Three small openings in a toy robot's chest hide two infrared emitters and a receiver. Each needs a cover that lets infrared through, looks black, and cannot be pushed or picked out from the front by a child of four.

The same cover fits all three. It goes in from behind, into a tube of 4.5 mm bore that steps to 5.7 mm at a shoulder. Take the chest seat as datum: the shoulder lies 1 mm behind it, and the tube's front edge 2.8 mm ahead of it at the outer openings and 3.3 mm at the middle one. The cover must not stand out of any tube. The receiver's space begins 2.85 mm behind the datum.

Expect a fingertip's pressure and indoor light. Three go into each robot, 300,000 a year.

Polycarbonate in a grade that passes infrared and blocks visible light does both optical jobs in one moulding, and it is tough enough for a finger.

The body is 4.4 mm across, a loose fit in the 4.5 mm tube. A 5.6 mm flange, 0.8 mm thick, rests against the shoulder from behind, so the window cannot be picked out. A push inwards is held only by the glue between flange and shoulder, which needs a test. The flange's back lies 1.8 mm behind the datum, 1 mm clear of the receiver's space.

The front is a shallow dome whose tip stands 2.7 mm ahead of the datum. That is 0.1 mm below the outer tubes' edges and 0.6 mm below the middle one's, so one piece serves all three and the rims take the knocks. The window is hollow from behind, with a wall of about 0.9 mm, because a solid plug of this size would cool slowly and sink.

CAD program (FreeCAD, mm):

```python
"""Sensor window. A dark dome that passes infrared, one for each of the three tubes in the chest; its flange keeps it from coming out."""

import math

import FreeCAD as App
import Part
from FreeCAD import Vector

LENS_D, LENS_FRONT = 4.4, 2.7
LENS_FLANGE_D, LENS_FLANGE_T, LENS_SEAT = 5.6, 0.8, -1

r, wall, rim, back = LENS_D / 2, 0.9, LENS_FRONT - 0.8, LENS_SEAT - LENS_FLANGE_T

points = [Vector(x, 0, z) for x, z in [
    (0, LENS_FRONT), (0, LENS_FRONT - wall), (r - wall - 0.1, rim - 0.4), (r - wall, back), (LENS_FLANGE_D / 2, back), (LENS_FLANGE_D / 2, LENS_SEAT),
    (r, LENS_SEAT), (r - 0.05, rim)]]

# The dome's arc is level at the front, so its centre lies on the axis
dome_h = LENS_FRONT - rim
dome_r = ((r - 0.05) ** 2 + dome_h ** 2) / (2 * dome_h)
half = math.asin((r - 0.05) / dome_r) / 2
middle = Vector(dome_r * math.sin(half), 0, LENS_FRONT - dome_r * (1 - math.cos(half)))
dome = Part.Arc(points[-1], middle, points[0]).toShape()

profile = Part.Wire(Part.makePolygon(points).Edges + [dome])
window = Part.Face(profile).revolve(Vector(0, 0, 0), Vector(0, 0, 1), 360)

result = window
Part.show(result)
```
